- Corner light cover of a mobile robot: people should see it glow cyan from the front and the side.
- Datum: the base's outline in plan, x from the middle, y forward. Corner radius 120 about (175, 271), then a front bow of radius 1,500.
- It fills a cut-out in the cover from y = 228 on the flank to 5° from the centre line on the bow. The cover's face is 1 mm inside the outline.
- It stands on a ledge 17.5 mm below the deck's rim.
- Just inside the rim a hollow rubber seal, 12 mm wide, hangs from the deck and presses on the light's top. Left free, it would reach down to 11.7 mm above the ledge.
- An LED strip faces it, 32 mm inside the outline.
- M4 screws come up through the ledge, 1.9 mm thick, at (280, 271) and (211, 370). They are 12 mm long.
- It must come out sideways with the deck in place.
- Rain and knocks. The left one mirrors it; 400 a year.

A curved light of this length could be moulded, but 400 a year don't repay a mould. It is laser cut from thick cyan acrylic, and the cut leaves the edge polished. That edge is the face people see.

It is 15 mm high, so 2.5 mm stays free under the deck's rim and the lens slides out sideways. Its top squeezes the deck's seal by 3.3 mm; the seal is hollow and gives way, but it drags on the lens, and has to be tucked up over it on the way back in. It is 24 mm deep from front to back, which gives the threads room and leaves 7.5 mm of air before the LEDs, so that their dots spread.

The outer face stands 0.5 mm proud of the cover, and each end has 0.5 mm of play in the cut-out.

Both M4 threads are cut right through. The screws get about 10 mm of thread, which suits a soft plastic, and the same piece turned over fits the left corner.

The model, in build123d:

```python
"""Front lens."""

import math
from build123d import *

FIT = 0.5
LENGTH = 804
WIDTH = 590
REAR_R, FRONT_R, BOW_R, BOW_ANGLE = 90, 120, 1500, 7
BOW_Y = LENGTH / 2 - BOW_R
REAR_CORNER = (WIDTH / 2 - REAR_R, REAR_R - LENGTH / 2)
FRONT_CORNER = (WIDTH / 2 - FRONT_R, BOW_Y + (BOW_R - FRONT_R - (WIDTH / 2 - FRONT_R) * math.sin(math.radians(BOW_ANGLE))) / math.cos(math.radians(BOW_ANGLE)))
LENS_H, LENS_IN, LENS_W = 15, 0.5, 24
REAR_LENS_X, REAR_LENS_Y, FRONT_LENS_Y = 169, -287, 228
FRONT_LENS_ANGLE = 5  # where it ends on the bow
LENS_SCREW_IN = 15
REAR_LENS_SCREWS, FRONT_LENS_SCREWS = (0, -55), (0, 70)  # angles round the corner


def polar(centre, r, angle):
    return (centre[0] + r * math.cos(math.radians(angle)), centre[1] + r * math.sin(math.radians(angle)))


def base_outline(inset, z=0):
    """Round corners and a bowed front."""
    rear_r, front_r, bow_r = REAR_R - inset, FRONT_R - inset, BOW_R - inset
    with BuildSketch(Plane.XY.offset(z)) as outline:
        with BuildLine():
            Line((0, inset - LENGTH / 2), polar(REAR_CORNER, rear_r, -90))
            CenterArc(REAR_CORNER, rear_r, -90, 90)
            Line(polar(REAR_CORNER, rear_r, 0), polar(FRONT_CORNER, front_r, 0))
            CenterArc(FRONT_CORNER, front_r, 0, 90 - BOW_ANGLE)
            Line(polar(FRONT_CORNER, front_r, 90 - BOW_ANGLE), polar((0, BOW_Y), bow_r, 90 - BOW_ANGLE))
            mirror(about=Plane.YZ)
            CenterArc((0, BOW_Y), bow_r, 90 - BOW_ANGLE, 2 * BOW_ANGLE)
        make_face()
    return outline.sketch


def band(outer, inner, z=0):
    return base_outline(outer, z) - base_outline(inner, z)


def light_zone(front, z=0, gap=0):
    """The part of the plan that the right front or right rear light takes."""
    with BuildSketch(Plane.XY.offset(z)) as zone:
        if front:
            angle = 90 - FRONT_LENS_ANGLE - math.degrees(gap / BOW_R)
            inner, outer = polar((0, BOW_Y), BOW_R - FRONT_R, angle), polar((0, BOW_Y), BOW_R + FRONT_R, angle)
            Polygon((inner[0], FRONT_LENS_Y + gap), (WIDTH, FRONT_LENS_Y + gap), (WIDTH, outer[1]), outer, inner, align=None)
        else:
            with Locations((REAR_LENS_X + gap, REAR_LENS_Y - gap)):
                Rectangle(WIDTH, WIDTH, align=(Align.MIN, Align.MAX))
    return zone.sketch


def lens_screws(front):
    corner, r, angles = (FRONT_CORNER, FRONT_R, FRONT_LENS_SCREWS) if front else (REAR_CORNER, REAR_R, REAR_LENS_SCREWS)
    return [polar(corner, r - LENS_SCREW_IN, angle) for angle in angles]


front = True
outer = LENS_IN
inner = LENS_IN + LENS_W
high = LENS_H
hole = 4

with BuildPart() as piece:
    extrude(band(outer, inner) & light_zone(front, 0, FIT), high, dir=(0, 0, 1))
    if hole:
        with Locations(*lens_screws(front)):
            Hole(hole / 2)

result = piece.part
```
